- This is the line or neutral pin of a 20 A, 250 V plug, carrying current from the outlet's spring contact to a copper conductor.
- Datum: the plug's front face, measuring backwards. The outlet takes a pin 2 mm thick and 5 mm wide, with its tip at 5 mm.
- A plastic floor lies from 20 to 22.5 mm. Its slot is 5.3 x 2.05 mm, with a 0.4 mm lead-in at the back, and the pin enters from behind. It must stay put while the wire is handled.
- The conductor ends in a solid copper pad 3.3 mm wide, 1 mm thick and 4.5 mm long, joined flat to the pin between 26 and 30.5 mm.
- Rigid plastic is then cast round everything behind the floor.
- Load: 98 N along the pin, either way.
- The opposite pole is a like pin 13 mm away, across the width; keep 3 mm between metal at least.
- Surroundings reach 70 °C. Yearly need: 200,000.

A flat pin of one thickness suits a progressive die, so I stamp it from 2 mm half-hard C260 brass and plate it with nickel for a lasting contact face.

The tip thins to 0.7 mm over 1.7 mm and its sides are eased by 1 mm, so it opens the outlet's contact gently. Just inside the floor the pin widens to 5.4 mm, 0.1 mm more than the slot, which holds it by a light press.

Friction alone won't take 98 N. Two lugs, 7.8 mm across and 3 mm long, seat behind the floor against a forward pull. Pushed back, the lugs and the tail's end bear on the cast plastic over 7.8 x 2 = 15.6 mm², or 6.3 MPa. Lugs of neighbouring pins stay 13 - 7.8 = 5.2 mm apart.

The tail is 4.5 mm wide, room for the 3.3 mm pad, which is resistance welded on. At 9 mm² it carries 2.2 A/mm².

The part in CadQuery (millimetres):

```python
"""Blade."""

import cadquery as cq

SNUG = 0.1
FLOOR_BACK = 22.5
BLADE_T = 2
BLADE_W = 5
BLADE_TIP = 5
TIP_L, TIP_T, TIP_EASE = 1.7, 0.7, 1
ROOT_Y = 21
ROOT_RAMP = 0.8
ROOT_STEP = 0.2
LUG_W, LUG_END, TAIL_W, TAIL_END, BLADE_R = 1.4, 25.5, 4.5, 30.5, 0.5  # two lugs seat on the floor and key into the plastic cast behind it


def blade_edge(width, tip):
    """One side of a blade as x, y: eased tip, root, lug and tail."""
    side, root, lug = width / 2, width / 2 + ROOT_STEP, width / 2 + LUG_W
    return [(side - TIP_EASE, tip), (side, tip + TIP_L), (side, ROOT_Y - ROOT_RAMP), (root, ROOT_Y), (root, FLOOR_BACK),
            (lug, FLOOR_BACK), (lug, LUG_END), (TAIL_W / 2, LUG_END), (TAIL_W / 2, TAIL_END)]


def make_blade(width=BLADE_W, tip=BLADE_TIP):
    edge = blade_edge(width, tip)
    blade = (
        cq.Workplane("XY", origin=(0, 0, -BLADE_T / 2))
        .polyline(edge + [(-x, y) for x, y in reversed(edge)])
        .close()
        .extrude(BLADE_T)
        .edges("|Z")
        .filter(lambda e: abs(e.Center().y - LUG_END) < SNUG)
        .fillet(BLADE_R)
    )
    bevel = (
        cq.Workplane("YZ", origin=(-width, 0, 0))
        .polyline([(tip, TIP_T / 2), (tip + TIP_L, BLADE_T / 2), (tip, BLADE_T / 2)])
        .close()
        .extrude(2 * width)
    )
    return blade.cut(bevel).cut(bevel.mirror("XY"))


result = make_blade()
```
